- Front and sides of a dust cover round a lifting head; 60 a year.
- Datum: the axis of the vertical ram that passes through the head, at the head's mid-height.
- The head is 310 mm high. Its front plate lies 135 mm ahead of the axis, and a switch lead in front of that reaches 157 mm.
- Two fixed supports stand at the sides, with outer faces 346.5 mm left and 243.5 mm right of the axis. Each has four M5 threads, 170 mm behind the axis, at heights of ±58 and ±135 mm.
- A floor and a roof of 1.5 mm sheet, which have the ram's openings, are welded inside this part's upper and lower edges.
- The head's back plate starts 220 mm behind the axis.
- One person takes the cover off forwards for service.
- Wood dust; no load but its own weight and the carriage's starts and stops.

Three closed sides that pull off forwards make a U, so I bend it from one piece of 1.5 mm DC01 and powder coat it. Two bends replace two welded corners on the side that people see.

Inside it is 590 mm wide, the distance over the supports, so the sides lie flat against them. The front's inner face is 158.5 mm ahead of the axis, just clear of the switch lead. At 330 mm high it stands past the head at both ends and leaves room for the floor and roof.

Each side is 345 mm deep and ends 15 mm behind its screws, well short of the back plate. Four 6 mm holes a side take the M5 screws with 0.5 mm of play all round, which absorbs the error of a welded box.

The bare U weighs about 5 kg: (593 + 2 x 345) x 330 x 1.5 mm of steel. The floor and roof, less their openings, add about 2.6 kg and come off with it. One person can lift those 7.6 kg off.

The part in CadQuery (millimetres):

```python
"""Cover.

x is to the left, y up and z to the back. The origin is the middle of the front's outer face:
160 ahead of the ram's axis, 51.5 to its left and 3 above the head's mid-height.
COVER_X, COVER_Y, COVER_Z, HEAD_Z and COVER_SCREW_Y are places on the whole machine, where the ram's axis is at x = 1265, y = 610.
"""

import cadquery as cq

HEAD_Z = 2270
COVER_X, COVER_Y, COVER_Z, SHEET_T, SHEET_R = (917, 1510), (450, 795), (2108, 2438), 1.5, 2
COVER_SCREW_Y = 780
COVER_SCREWS = (-135, -58, 58, 135)


def block(w, width, h, r):
    """Block standing on z = 0, with its two lower long edges rounded."""
    return (
        cq.Workplane("XY")
        .box(w, width, h, centered=(True, True, False))
        .edges("|Y and <Z")
        .fillet(r)
    )


half = (COVER_X[1] - COVER_X[0]) / 2
width = COVER_Z[1] - COVER_Z[0]
height = COVER_Y[1] - COVER_Y[0]

outside = block(2 * half, width, height, SHEET_R + SHEET_T)
inside = block(2 * (half - SHEET_T), width, height, SHEET_R).translate((0, 0, SHEET_T))

screws = (
    cq.Workplane("YZ")
    .pushPoints([(HEAD_Z + z - sum(COVER_Z) / 2, COVER_SCREW_Y - COVER_Y[0]) for z in COVER_SCREWS])
    .circle(6 / 2)
    .extrude(half, both=True)
)

result = outside.cut(inside).cut(screws)
```
